- Makes a prosthetic thumb click into three hand-set positions: 0, 57 and 68°, with hard stops at 0 and 68°.
- It turns with the thumb's bracket round a fixed 6 mm post, and sits on the bracket's flat end, 11 mm across. Two cheeks 7.2 mm apart stand beside it, from 4.6 mm off the post's axis outward.
- A washer that can't turn presses on its other face with 55 to 58 N. The washer is 10.6 mm across and has one straight ridge across its diameter, with 45° flanks, 1.2 mm wide at the ring's face.
- At 0° the ridge lies square to the centre line between the cheeks. Positions count anticlockwise on the ridge's side.
- The washer has about 2.5° of play each way on its post; the thumb should not rattle at its stops.
- Up to 0.9 N·m; greased. 100 a year.

A steel ridge will ride over this face for years, so it is milled from 420 stainless and hardened to 50 HRC.

The ring is 2 mm thick and as wide as the washer, 10.6 mm. A lug 7.1 mm wide fills the gap between the cheeks and turns the ring with the bracket; 1.6 mm radii ease its roots.

Three grooves cross the face, 0.6 mm deep with 45° flanks to match the ridge. The ridge leaves them first at the rim: 58 N × 5.3 mm gives 0.3 N·m before friction. 1.4 mm of steel stays under each groove.

The end grooves lie at −1.5° and 69.5°, past the stops. As the ridge drops in there it turns the washer 1.5° on its post, which takes up most of the play; about 1° remains.

Setting the last groove past its stop also moves it away from the middle one: they lie 12.5° apart instead of 11°. They still overlap slightly at the rim, so the crest between them nears its full height only there, and will wear first.

The model, in OpenSCAD:

```openscad
// Detent ring. Turns with the bracket by a lug between its cheeks.

$fn = 96;

THUMB_PINCH = 57;
THUMB_SWING = 68;
CHANNEL = 7.2;
TANG_ROOT = 1.6;
POST_D = 6;
DETENT_D = 10.6;
DETENT_THICK = 2;
DETENT_LUG = 6.7;
GROOVE_DEPTH = 0.6;
DETENT_OVER = 1.5;
DETENT_GROOVES = [-DETENT_OVER, THUMB_PINCH, THUMB_SWING + DETENT_OVER];
SLIP_FIT = 0.05;
eps = 0.01;

module vee(apex, top) {
    polygon([[0, apex], [top - apex, top], [apex - top, top]]);
}

module flat() {
    width = CHANNEL - 2 * SLIP_FIT;
    offset(r = -TANG_ROOT) offset(delta = TANG_ROOT) {
        circle(d = DETENT_D);
        translate([-width / 2, 0]) square([width, DETENT_LUG]);
    }
}

difference() {
    linear_extrude(DETENT_THICK) flat();
    translate([0, 0, -eps])
        cylinder(d = POST_D + 2 * SLIP_FIT, h = DETENT_THICK + 2 * eps);
    for (angle = DETENT_GROOVES)
        rotate([90, 0, 90 + angle])
            linear_extrude(2 * DETENT_D, center = true)
                vee(DETENT_THICK - GROOVE_DEPTH, DETENT_THICK + eps);
}
```
